The case of a servo motor can reach about 85 °C, and anyone about to touch it has to be warned. Design the warning mark for the top of its painted aluminium housing, where the flat is 79 mm wide and about 107 mm long between two other labels. It must be recognised at arm's length before it is read, and stay on through coolant splash and wiping. One goes on each of 10,000 motors a year.

A warning is known by its shape first, so the label is an equilateral triangle in yellow. Its sides are 30 mm, large enough to notice at arm's length and well inside the 79 mm flat.

A blank triangle would call for care but not say that the case is hot. So I have it printed with a black border 1.5 mm wide and the hot-surface symbol of ISO 7010 (W017), 12 mm wide, which stands upright with one corner of the triangle above it. Both lie under a clear PET layer that is part of the film's 0.2 mm, so that coolant and cloths can't wear them off.

I die-cut it from 0.2 mm PET film with adhesive on its back. PET stands 85 °C and coolant, and a film this thin offers little edge for a cloth to catch. The corners have a 1 mm radius, because a sharp point is where a label starts to peel.

The part in CadQuery (millimetres):

```python
"""Heat label."""

from math import cos, radians, sin, sqrt
import cadquery as cq

FILM = 0.2
TRIANGLE_SIDE = 30


def polar(r, angle):
    return r * cos(radians(angle)), r * sin(radians(angle))


def triangle_corners():
    return [polar(TRIANGLE_SIDE / sqrt(3), a) for a in (30, 150, 270)]


# Printed in black under the clear top layer: a border 1.5 wide, and ISO 7010 W017, 12 wide, its top toward the corner at -Y
label = (
    cq.Workplane("XY")
    .polyline(triangle_corners())
    .close()
    .extrude(FILM)
    .edges("|Z")
    .fillet(1)
)

result = label
```
